- Front half of a handheld optical meter's case; carries display, keys and board. 20,000 a year.
- Datum: x centre line, y foot, z toward the face, in mm. Soft shell outside at z=15.
- Rear half at z=-1.5; 2.9 screws at (±25, 13.5), (±36.3, 135.5).
- Board face z=7.8; 2.2 screws at x=±27.6, y=33, 79.1, 103.6, 128.1.
- LCD 48x56, centre y=103.6, view 37x50; its 1.4 thick ledges squeeze 4.1 high strips at x=±22.4 to 3.5.
- Keypad mat 61x30x1.2, centre y=53.4; keys 14.6x9, pitched 19x13.3, tops z=18.2. The power key (13.6x8.2, upper left) makes contact after 1.3 and must ignore flat objects.
- Window and key panel: 1 thick, tops z=15.5.
- Port plate: 60 wide, 2 thick rim at y=147.5; 50 N inward.
- Dust cover: 4.4 pivots at y=155, z=-12.5, to be shut in; catch pips reach x=±31.3 at y=155.2, z=8.

Everything hangs from this half, so I work back from the board. A 3.5 mm strip gap and a 1.4 mm ledge put the glass against a floor at z=12.7, which leaves a 2.3 mm face. ABS, injection moulded in a two-plate tool, suits that and the drops.

Eight posts, 4.6 mm thick, reach the board. Three stand close beside each contact strip, because the strips push the board away. Ribs tie those posts to the walls beside the glass.

A frame presses the keypad's rim by 0.25 mm, and two pins locate the mat. Round the power key a guard rises to z=17.3. The key stands 0.9 mm above it, so a flat object stops 0.4 mm short of contact.

The face is sunk 0.5 mm for window and panel. A tapered groove takes the port plate's edge and wedges it as the case closes. Tongues at the rim shut the cover's pivots into the rear half, and two small ridges hold its pips.

The part in FreeCAD (millimetres):

```python
"""Front case."""

import FreeCAD as App
import Part
from FreeCAD import Vector
from math import radians, tan

HEIGHT = 170
CROWN_R, FOOT_R = 360, 240
FLANK = [(35.3, -1), (46, 48.5), (41.2, 59), (41.2, 120), (48.7, 130.5), (44.8, 171)]  # half width and height of each corner
FRONT = 18.7
SKIN = 2.8
NOTCH_Y, NOTCH_X, NOTCH_LEAN = 146.5, 29.4, 10.8
OPENING_FOOT, OPENING_HEAD, OPENING_R, BEVEL = (30.4, 16.3), (31.6, 138), 3, 2.4
TONGUE_X0, TONGUE_X1, TONGUE_H = 18, 14.7, 3.2
WALL, DRAFT, PLAY = 2, 1, 0.2
FACE, SPLIT = 15, -1.5
INNER = 12.7  # floor of the front half
RIM, RIB, LIP_H = 2.4, 1.2, 1.2
DECK, BROW_Z, SEAM_Y, SEAM_R = 152.2, 17, 150.5, 310
CASE_SCREWS = [(s * x, y) for x, y in ((25, 13.5), (36.3, 135.5)) for s in (-1, 1)]
BOSS_D = 6
PILOT_D = 2.35
SHEET_Z = 14.5
SHEET_GAP = 0.7
LCD_Y, CLEAR_W, VIEW_W, VIEW_H, RELIEF = 103.6, 47.5, 37, 50, 0.4
KEY_Y, KEY_PITCH = 53.4, (19, 13.3)
KEYS = [(i * KEY_PITCH[0], KEY_Y + j * KEY_PITCH[1] / 2) for j in (1, -1) for i in (-1, 0, 1)]
KEY_SIZES = [(13.6, 8.2, 1.3)] + 5 * [(14.6, 9, 1.8)]  # width, height, corner; the power key first
KEY_GAP = 0.35
GUARD, GUARD_TOP = (18, 13, 3.3), 17.3
MAT, MAT_T, MAT_SQUEEZE = (61, 30, 2), 1.2, 0.25
MAT_PINS, MAT_PIN_D = [(s * KEY_PITCH[0] / 2, KEY_Y) for s in (-1, 1)], 1.5  # the mat's holes grip the pins
LCD_W = 48
LCD_H = 56
SEAL_W = 12
END_STOP_H = 2.5
BOARD_Z = 7.8
BOARD_SCREWS = [(s * 27.6, y) for y in (33, LCD_Y - 24.5, LCD_Y, LCD_Y + 24.5) for s in (-1, 1)]  # three close beside each strip
POST_D = 4.6
POST_PILOT_D = 1.75
COVER_BACK = -15
CHEEK_X = 30.3
PIVOT_Y = 155
KNUCKLE_R = 2.5
PIVOT_D = 4.4
PIVOT_Z = COVER_BACK + KNUCKLE_R
RIDGE_AT = (31.65, 156.9)
RIDGE_R = 1.2
PLATE_W = 60
PLATE_Y = 147.5
HATCH_W = 57
HATCH_RIM = 2
PLATE_RIM = 2
GROOVE_H = 2.8
WEDGE = 0.6


def prism(wire, z0, z1, draft=DRAFT):
    """A flat wire raised or sunk from z0 to z1, narrowing by the draft."""
    start = wire.translated(Vector(0, 0, z0))
    if draft == 0:
        return Part.Face(start).extrude(Vector(0, 0, z1 - z0))
    end = wire.makeOffset2D(-flare(z0, z1, draft)).translated(Vector(0, 0, z1))
    return Part.makeLoft([start, end], True, True)


def flare(z0, z1, draft=DRAFT):
    """How far a drafted side moves between two heights."""
    return abs(z1 - z0) * tan(radians(draft))


def pegs(d, places, z0, z1, draft=DRAFT):
    """Round pegs from z0 to z1, narrowing by the draft."""
    axis = Vector(0, 0, 1 if z1 > z0 else -1)
    return [
        Part.makeCone(d / 2, d / 2 - flare(z0, z1, draft), abs(z1 - z0), Vector(x, y, z0), axis)
        for x, y in places
    ]


def polygon(points):
    return Part.makePolygon([*points, points[0]])


def crossbar(points, half_width):
    """A profile in y and z, carried across the case."""
    profile = polygon([Vector(-half_width, y, z) for y, z in points])
    return Part.Face(profile).extrude(Vector(2 * half_width, 0, 0))


def edges_at(shape, z):
    """The edges centred on a height."""
    return [e for e in shape.Edges if abs(e.CenterOfMass.z - z) < 0.01]


def top_wire(slab, r, corners):
    """The outline of a slab's top once its upright corner edges are filleted."""
    slab = slab.makeFillet(r, corners)
    return max(slab.Faces, key=lambda f: f.CenterOfMass.z).OuterWire


def bar(w, h, at):
    x, y = at
    return polygon([Vector(x + i * w / 2, y + j * h / 2, 0) for i, j in ((-1, -1), (1, -1), (1, 1), (-1, 1))])


def rounded(size, grow=0, at=(0, 0)):
    """A rectangle of a width, height and corner radius, grown all round."""
    slab = prism(bar(size[0] + 2 * grow, size[1] + 2 * grow, at), -1, 0, 0)
    return top_wire(slab, size[2] + grow, edges_at(slab, -0.5))


def mirrored(half):
    """A closed wire through the points of the right half and their mirror images."""
    points = [*half, *[(-x, y) for x, y in reversed(half)]]
    return polygon([Vector(x, y, 0) for x, y in points])


def notch(floor, r, inset=0):
    """The room between the shoulders."""
    wire = mirrored([(NOTCH_X - inset + (y - NOTCH_Y) * tan(radians(NOTCH_LEAN)), y) for y in (floor, HEIGHT + 5)])
    slab = prism(wire, -1, 0, 0)
    return top_wire(slab, r, [e for e in edges_at(slab, -0.5) if e.CenterOfMass.y < floor + 1])


def opening(inset=0):
    """The face opening with the tongue at its foot."""
    foot = OPENING_FOOT[1]
    wire = mirrored([(TONGUE_X1, foot + TONGUE_H), (TONGUE_X0, foot), OPENING_FOOT, OPENING_HEAD])
    slab = prism(wire.makeOffset2D(-inset, 2), -1, 0, 0)
    corners = [e for e in edges_at(slab, -0.5) if abs(e.CenterOfMass.x) > TONGUE_X0 + BEVEL]
    return top_wire(slab, OPENING_R - inset, corners)


def case_outline(inset=0):
    """The meter's flared outline between the arcs of the foot and the top, less its skin and the notch."""
    skin = SKIN + PLAY + inset
    slab = Part.makeCylinder(FOOT_R - skin, 1, Vector(0, FOOT_R, -1))
    slab = slab.common(Part.makeCylinder(CROWN_R - skin, 1, Vector(0, HEIGHT - CROWN_R, -1)))
    slab = slab.common(prism(mirrored(FLANK).makeOffset2D(-skin, 2), -1, 0, 0))
    slab = slab.cut(prism(notch(DECK - inset, 0.5 + inset, -PLAY - inset), -1, 0, 0))

    def in_notch(p):
        return abs(p.x) < NOTCH_X + 2 * WALL and NOTCH_Y < p.y < DECK + WALL

    corners = [e for e in edges_at(slab, -0.5) if not in_notch(e.CenterOfMass)]
    return top_wire(slab, 3 - inset, corners)


# tray
case = prism(case_outline(), SPLIT, FACE)
case = case.makeFillet(1, edges_at(case, FACE))
case = case.cut(prism(case_outline(RIM), SPLIT, INNER))
case = case.makeFillet(0.5, edges_at(case, INNER))

# groove for the port plate, whose long edges taper and wedge as the case is screwed shut
case = case.fuse(
    prism(bar(PLATE_W + PLAY + 2 * RIB, PLATE_RIM + 2, (0, PLATE_Y + PLATE_RIM / 2)), INNER, INNER - GROOVE_H, 0)
)
groove = [
    (PLATE_Y + WEDGE, INNER),
    (PLATE_Y, INNER - GROOVE_H),
    (PLATE_Y, SPLIT),
    (PLATE_Y + PLATE_RIM, SPLIT),
    (PLATE_Y + PLATE_RIM, INNER),
]
case = case.cut(crossbar(groove, (PLATE_W + PLAY) / 2))
# hatch
case = case.cut(prism(rounded((HATCH_W, 3 * WALL, 0.5), at=(0, DECK - WALL / 2)), SPLIT, INNER - HATCH_RIM))

# lip into the rear half
lip = (
    prism(case_outline(RIM - RIB), SPLIT, SPLIT - LIP_H, 0)
    .cut(prism(case_outline(RIM), SPLIT, SPLIT - LIP_H, 0))
    .common(Part.makeBox(HEIGHT, NOTCH_Y, HEIGHT, Vector(-HEIGHT / 2, 0, -HEIGHT / 2)))
)
case = case.fuse(lip)

# tongues that shut the pivots in
keeper_z = PIVOT_Z + (PIVOT_D + PLAY) / 2
keeper = prism(case_outline(PLAY), SPLIT, keeper_z, 0.5).cut(
    prism(case_outline(RIM - flare(SPLIT, keeper_z, 0.5)), keeper_z, SPLIT, 0.5)
)
r = (PIVOT_D + PLAY) / 2 - 0.1
slots = [
    (PIVOT_Y - r, PIVOT_Z),
    (PIVOT_Y + r, PIVOT_Z),
    (PIVOT_Y + r + PLAY, SPLIT),
    (PIVOT_Y - r - PLAY, SPLIT),
]
case = case.fuse(keeper.common(crossbar(slots, CHEEK_X + 2 * WALL)))

# detent ridges
case = case.fuse(pegs(2 * RIDGE_R, [(s * RIDGE_AT[0], RIDGE_AT[1]) for s in (-1, 1)], SPLIT, FACE - WALL, 0.5))

# brow under the cover
brow = (
    prism(case_outline(0.3), FACE - RIB, BROW_Z, 0)
    .common(prism(notch(NOTCH_Y + PLAY, 5), FACE - RIB, BROW_Z, 0))
    .cut(Part.makeCylinder(SEAM_R, 2 * BROW_Z, Vector(0, SEAM_Y + SEAM_R, 0)))
)
case = case.fuse(brow)
# coring behind the brow
case = case.cut(
    Part.makeBox(
        HATCH_W - WALL,
        PLATE_RIM - WEDGE,
        2 * RIB,
        Vector(-(HATCH_W - WALL) / 2, PLATE_Y + WEDGE, INNER - RIB),
    )
)

# window
case = case.cut(prism(opening(SHEET_GAP - PLAY), SHEET_Z, FACE, 0))
case = case.cut(prism(rounded((CLEAR_W, VIEW_H + 1, 0.5), at=(0, LCD_Y)), SHEET_Z - RELIEF, FACE, 0))  # air gap behind the window
case = case.cut(prism(rounded((VIEW_W, VIEW_H, 0.5), at=(0, LCD_Y)), INNER, FACE, 0))

# guard round the power key, and the key holes, which widen to the front
guard = prism(rounded(GUARD, at=KEYS[0]), SHEET_Z, GUARD_TOP)
case = case.fuse(guard.makeFillet(0.8, edges_at(guard, GUARD_TOP)))
for key, size in zip(KEYS, KEY_SIZES):
    case = case.cut(prism(rounded(size, KEY_GAP + flare(INNER, FRONT), key), FRONT, INNER))

# frame on the keypad's rim
mat = (MAT[0] - 4, MAT[1] - 3.4, 1)
mat_z = BOARD_Z + MAT_T - MAT_SQUEEZE
frame = prism(rounded(mat, RIB + PLAY, (0, KEY_Y)), INNER, mat_z, 0.5).cut(
    prism(rounded(mat, flare(INNER, mat_z, 0.5), (0, KEY_Y)), mat_z, INNER, 0.5)
)
case = case.fuse(frame)

# walls beside the glass, ribbed to the posts and the sides against the strips' push
wall_x = (LCD_W + 3 * PLAY + RIB) / 2
wall_z = BOARD_Z + 3 * PLAY
walls = [prism(bar(RIB + PLAY, LCD_H - WALL, (s * wall_x, LCD_Y)), INNER, wall_z, 0.5) for s in (-1, 1)]
rib_places = [(s * (wall_x + LCD_W / 4), y) for y in (LCD_Y - 24.5, LCD_Y, LCD_Y + 24.5) for s in (-1, 1)]
rib_room = prism(case_outline(RIM - RIB), INNER, wall_z, 0)
ribs = [prism(bar(LCD_W / 2, RIB + PLAY, at), INNER, wall_z, 0.5).common(rib_room) for at in rib_places]
case = case.fuse(walls + ribs)

# low stops at its ends
stops = [
    (i * ((LCD_W + SEAL_W) / 2 - RIB) / 2, LCD_Y + j * (LCD_H + 2 * PLAY + RIB) / 2)
    for i in (-1, 1)
    for j in (-1, 1)
]
case = case.fuse([prism(bar((LCD_W - SEAL_W) / 2 - RIB, RIB, at), INNER, INNER - END_STOP_H, 0) for at in stops])

# pins, bosses and posts
case = case.fuse(pegs(MAT_PIN_D + PLAY, MAT_PINS, INNER, BOARD_Z + PLAY))
for places, d, pilot, z in ((CASE_SCREWS, BOSS_D, PILOT_D, SPLIT), (BOARD_SCREWS, POST_D, POST_PILOT_D, BOARD_Z)):
    case = case.fuse(pegs(d, places, INNER, z, 0.5))
    case = case.cut(pegs(pilot, places, z, INNER + 0.7, 0.5))

result = case.removeSplitter()
Part.show(result)
```
